Inside a robot's wrist, a short shaft takes the drive from a bevel gear to a spur gear. Positions are counted outward from the crossing point of the bevel gears' axes.

- Bevel gear: 36 teeth of module 2, 9 mm wide, on a 45 degree cone; 20 mm bore, hub from 34 to 62 mm, drawn tight by an M8 screw and washer on its inner face.
- Two ball bearings, 20 x 47 x 14 mm, from 66 to 80 mm and from 98 to 112 mm. Their inner rings are about 29 mm across.
- Spur gear: 20 mm bore, from 112 to 130 mm, kept on by a standard circlip.
- Both gears take keys 6 x 6 x 18 mm, and their bores are 0.012 mm smaller than the shaft, so that they don't fret as the torque reverses. They stand in fixed angular relation.
- A cover's inner face lies at 141 mm.
- Torque: 40 N m at peak, in both directions, in grease.
- 150 a year.

With 40 N m on a 20 mm shaft, the weak sections are the keyways. On the 16.5 mm core that a 3.5 mm keyway leaves, torsion is about 45 N/mm². The bevel gear's teeth also bend the shaft: at their mean radius of 33 mm they push with 1,210 N, 27 mm from the keyway's inner end, which adds about 74 N/mm² there. Together that is about 108 N/mm², which heat-treated 42CrMo4 bears easily, even doubled for the keyway's notch.

The shaft is turned, its two keyways are milled in line, and the seats on both sides of the collar are ground.

That collar fills the 4 mm between bevel gear and first bearing, and locates both. It is 27 mm across, so it touches only the bearing's inner ring.

The front end stops at 34.5 mm, 0.5 mm inside the bevel gear's face. The washer therefore presses on the gear and not on the shaft. The M8 thread is 16 mm deep.

Both keyways run out at the shaft's ends, so each gear, warmed to 120 °C to open its press fit, slides on over its key. A groove of 19 mm diameter at 130 mm takes the circlip, and the shaft ends at 133 mm, well clear of the cover.

CAD program (build123d, mm):

```python
"""Short cross shaft."""

from typing import NamedTuple
from build123d import *

PITCH = {3: 0.5, 4: 0.7, 5: 0.8, 6: 1, 8: 1.25, 10: 1.5, 12: 1.75, 14: 2, 16: 2, 20: 2.5}
TAP_DRILL = {3: 2.5, 4: 3.3, 5: 4.2, 6: 5, 8: 6.8, 10: 8.5, 12: 10.2, 14: 12, 16: 14, 20: 17.5}
DRILL_POINT = 0.3  # of the diameter
UP = (Align.CENTER, Align.CENTER, Align.MIN)
FACING = {"+X": ((0, 1, 0), (1, 0, 0)), "-X": ((0, 1, 0), (-1, 0, 0)), "+Y": ((1, 0, 0), (0, 1, 0)),
          "-Y": ((1, 0, 0), (0, -1, 0)), "+Z": ((1, 0, 0), (0, 0, 1)), "-Z": ((1, 0, 0), (0, 0, -1))}


def spot(x, y, z, out="+Z"):
    """A place whose z points out of the face that it lies on."""
    return Plane((x, y, z), *FACING[out]).location


class Holes(NamedTuple):
    """A set of like holes, each drilled down its place's z."""
    places: list
    d: float
    depth: float
    kind: str = "drilled"
    sunk_d: float = 0
    sunk: float = 0
    fine: float = 0
    countersink: float = 0

    @property
    def pitch(self):
        return self.fine or PITCH[self.d]

    @property
    def drill_d(self):
        tap_drill = self.d - self.fine if self.fine else TAP_DRILL.get(self.d)
        return {"drilled": self.d, "tapped": tap_drill, "reamed": self.d - 0.5 if self.d > 13 else self.d - 0.2}[self.kind]

    @property
    def drill_depth(self):
        return self.depth + (2 * self.pitch if self.kind == "tapped" else 0)

    @property
    def heads(self):
        """Where the screws' heads bear."""
        return [place * Pos(0, 0, -self.sunk) for place in self.places]


def tapped(places, size, depth):
    return Holes(places, size, depth, "tapped")


def revolved(profile, axis=Axis.Z):
    """The profile (radius, z) turned about z; about x, it is (x, radius)."""
    with BuildPart() as body:
        with BuildSketch(Plane.XZ):
            Polygon(*profile, align=None)
        revolve(axis=axis)
    return body.part


def broken(profile, size=0.5):
    """A turned profile with its square outside corners chamfered."""
    corners = [Vector(*p) for p in profile]
    sense = sum(a.cross(b).Z for a, b in zip(corners, corners[1:] + corners[:1]))
    out = []
    for before, here, after in zip(corners[-1:] + corners, corners, corners[1:] + corners[:1]):
        a, b = here - before, after - here
        square = abs(a.dot(b)) < 1e-6 and a.cross(b).Z * sense > 0 and here.X > 0 and min(a.length, b.length) > 2.4 * size
        out += [here - a.normalized() * size, here + b.normalized() * size] if square else [here]
    return [(p.X, p.Y) for p in out]


def drill(*sets):
    for holes in sets:
        r, core, end = holes.d / 2, holes.drill_d / 2, -holes.drill_depth
        mouth = [(holes.sunk_d / 2, 0), (holes.sunk_d / 2, -holes.sunk), (r, -holes.sunk)] if holes.sunk else [(r, 0)]
        if holes.countersink:
            mouth = [(holes.countersink / 2, 0), (r, r - holes.countersink / 2)]
        foot = [(core, z) for z in sorted({-holes.depth, end}, reverse=True)] if core < r else []
        tool = revolved([(0, 0), *mouth, (r, -holes.depth), *foot, (0, end - DRILL_POINT * holes.drill_d)])
        add([place * tool for place in holes.places], mode=Mode.SUBTRACT)


class Key(NamedTuple):
    """DIN 6885: form A has round ends; form B has square ones, and bears over its whole length."""
    width: float
    height: float
    length: float
    in_shaft: float
    in_hub: float
    form: str = "A"

    def flanks(self, z):
        """From where to where it bears, with its middle at z."""
        half = (self.length - self.width * (self.form == "A")) / 2
        return z - half, z + half


KEY = {15: Key(5, 5, 18, 3, 2.3, "B"), 20: Key(6, 6, 18, 3.5, 2.8, "B"), 24: Key(8, 7, 32, 4, 3.3), 30: Key(8, 7, 20, 4, 3.3), 32: Key(10, 8, 40, 5, 3.3),
       60: Key(12, 8, 20, 5, 3.3, "B"), 40: Key(7, 4, 0, 3.5, 0)}  # the last is the slot for a tab washer DIN 5406


def key_place(shaft, z):
    """The floor of the keyway at z on a shaft of that diameter."""
    return Plane((shaft / 2 - KEY[shaft].in_shaft, 0, z), (0, 0, 1), (1, 0, 0)).location


def make_ring(bore, outside, width):
    with BuildPart() as part:
        Cylinder(outside / 2, width, align=UP)
        Cylinder(bore / 2, width, align=UP, mode=Mode.SUBTRACT)
    return part.part


CIRCLIP_GROOVE, CIRCLIP_WIDTH = 19, 1.3  # DIN 471 20 x 1.2


def grooved(profile, *grooves):
    """Each groove is its diameter, and from where to where it runs."""
    with BuildPart() as part:
        add(revolved(profile))
        for d, start, end in grooves:
            add(Pos(0, 0, start) * make_ring(d, d + 6, end - start), mode=Mode.SUBTRACT)
    return part.part


CROSS_SHAFT = 20
LARGE_BACK = 62
MITRE_HUB = 28
SHAFT_SHORT = 0.5
CARTRIDGE_FROM, CARTRIDGE_TO = 66, 112
WRIST_GEAR_END = 130
SHAFT_END = WRIST_GEAR_END + 3


def keyed(shaft, d, keyways, *holes):
    size = KEY[d]
    with BuildPart() as part:
        add(shaft)
        for start, end in keyways:
            with BuildSketch(Plane(key_place(d, (start + end) / 2))):
                SlotCenterToCenter(end - start, size.width)
            extrude(amount=size.height, mode=Mode.SUBTRACT)
        drill(*holes)
    return part.part


CIRCLIP_SEAT = (CIRCLIP_GROOVE, WRIST_GEAR_END, WRIST_GEAR_END + CIRCLIP_WIDTH)
SHAFT_COLLAR = 27


def shaft_front(back):
    return back - MITRE_HUB + SHAFT_SHORT


def end_thread(back):
    return tapped([spot(0, 0, shaft_front(back), "-Z")], 8, 16)


def cross_shaft_profile(back):
    r, collar, front = CROSS_SHAFT / 2, SHAFT_COLLAR / 2, shaft_front(back)
    return broken([(0, front), (r, front), (r, back), (collar, back), (collar, CARTRIDGE_FROM), (r, CARTRIDGE_FROM), (r, SHAFT_END), (0, SHAFT_END)])


def mitre_key(back):
    return back - MITRE_HUB / 2


def cross_shaft_keyways(back):
    """Both run out at the shaft's ends."""
    return [(back - MITRE_HUB, KEY[CROSS_SHAFT].flanks(mitre_key(back))[1]), (CARTRIDGE_TO, SHAFT_END)]


back = LARGE_BACK

result = keyed(grooved(cross_shaft_profile(back), CIRCLIP_SEAT), CROSS_SHAFT, cross_shaft_keyways(back), end_thread(back))
```
